Each rear wheel of a power wheelchair hangs on a trailing arm: a 12 mm steel plate that swings about a fixed 25 mm shaft. This part joins the plate to the shaft.

From the frame's face, outward along the shaft:
- An end washer stands at 95.5 mm.
- Two flanged bushes, 25 × 28 mm and 20 mm long behind 1.5 mm flanges, go in from both ends.
- The arm plate lies from 81.5 to 93.5 mm.
- The plate has a motor opening whose edge is 35 mm from the shaft's axis. At least 16 mm of plate must remain between.

In a kerb shock the inner bush pushes across the axis with 5 kN, and the plate holds against it. The bushes must stay in line.

Road dirt and splashes; 40 a year.

The two flanges take 3 mm of the 95.5, so a 92 mm sleeve leaves 0.5 mm of float.

The inner bush's middle lies 11.5 mm from the frame, 70 mm from the plate. There 5 kN gives 350 N m. The sleeve is S355 tube with a finished bore of 28 mm, turned to 34 mm outside. For the last 20 mm it is 36 mm, where it passes the plate and is welded in. Stress is 350,000 / 2,904 mm³ = 120 MPa beside the plate and about 150 MPa where the thinner wall begins.

A larger sleeve would be stronger, but its hole would eat into the plate. At 36 mm about 17 mm of plate remain beside the motor opening.

Welding pulls a thin tube out of round. The bush seats are therefore finished to 28 mm after welding, in one line through both ends. Until then the bore is 27.5 mm, so that the reamer has metal to cut.

The part in build123d (millimetres):

```python
"""Swing sleeve. z runs outward along the shaft from the sleeve's inner end, which lies 1.5 mm from the frame's face."""

import math
from functools import cache
from build123d import *

PIVOT_D = 25
SLEEVE_D = 34
CHEEK_Y, CHEEK_T, JAW_T = 51, 5, 8  # the frame's side plate, from the chair's middle, and the plate welded on it; JAW_OUT is the frame's face
CHEEK_OUT = CHEEK_Y + CHEEK_T
JAW_OUT = CHEEK_OUT + JAW_T
DRIVE_Y = 168
LID_T = 10.5
SWING_T = 12
MOTOR_FACE = -LID_T
SWING_Y = DRIVE_Y + MOTOR_FACE - SWING_T
CUT = Mode.SUBTRACT
CENTRE = [(0, 0)]


def outline(*corners):
    """A polygon; a corner with a third number is rounded to that radius."""
    points, runs = [Vector(c[:2]) for c in corners], []
    for k, (corner, point) in enumerate(zip(corners, points)):
        if len(corner) == 2:
            runs.append([point])
            continue
        back, on = (points[k - 1] - point).normalized(), (points[(k + 1) % len(points)] - point).normalized()
        half, r = math.acos(back.dot(on)) / 2, corner[2]
        runs.append([point + back * (r / math.tan(half)), point + (back + on).normalized() * (r / math.sin(half) - r), point + on * (r / math.tan(half))])
    with BuildSketch() as sketch:
        with BuildLine():
            for k, run in enumerate(runs):
                if (run[0] - runs[k - 1][-1]).length > 1e-6:
                    assert (run[0] - runs[k - 1][-1]).dot(points[k] - points[k - 1]) > 0, f"no room for the radius at {corners[k]}"
                    Line(runs[k - 1][-1], run[0])
                if len(run) == 3:
                    ThreePointArc(*run)
        make_face()
    return sketch.sketch


def turned(*corners, at=CENTRE, plane=Plane.XY, mode=Mode.ADD, arc=(0, 360)):
    """Revolves the half section (radius, z) about the plane's normal through each point."""
    section = Rot(Z=arc[0]) * (Plane.XZ * outline(*corners))
    for point in at:
        place = plane.location * Pos(*point)
        revolve(place * section, Axis(place.position, plane.z_dir), arc[1] - arc[0], mode=mode)


def stepped(start, *steps, lead=0.5, inside=False):
    """The half section of steps (diameter, end), with a lead-in on every outside corner."""
    radii = [None] + [d / 2 for d, _ in steps] + [None]
    ends, way, corners = [start] + [z for _, z in steps], -1 if inside else 1, []
    for k in range(1, len(steps) + 1):
        r, z0, z1 = radii[k], ends[k - 1], ends[k]
        free = [other is None or way * (r - other) > lead for other in (radii[k - 1], radii[k + 1])]
        corners += [(r - way * lead, z0), (r, z0 + lead)] if free[0] else [(r, z0)]
        corners += [(r, z1 - lead), (r - way * lead, z1)] if free[1] else [(r, z1)]
    return [(0, start), *corners, (0, ends[-1])]


def shaft(start, *steps, lead=0.5):
    turned(*stepped(start, *steps, lead=lead))


def bore(start, *steps, lead=0.5):
    turned(*stepped(start, *steps, lead=lead, inside=True), mode=CUT)


BUSH_FLANGE, BUSH_SEAT = 1.5, PIVOT_D + 3
SLEEVE_L = SWING_Y + SWING_T - JAW_OUT - BUSH_FLANGE
SLEEVE_END_D, SLEEVE_END_L = 36, 20  # the sleeve's wall is thicker where it is welded in


@cache
def make_swing_sleeve():
    with BuildPart() as sleeve:
        shaft(0, (SLEEVE_D, SLEEVE_L - SLEEVE_END_L), (SLEEVE_END_D, SLEEVE_L))
        bore(0, (BUSH_SEAT, SLEEVE_L))  # reamed after welding
    return sleeve.part


result = make_swing_sleeve()
```
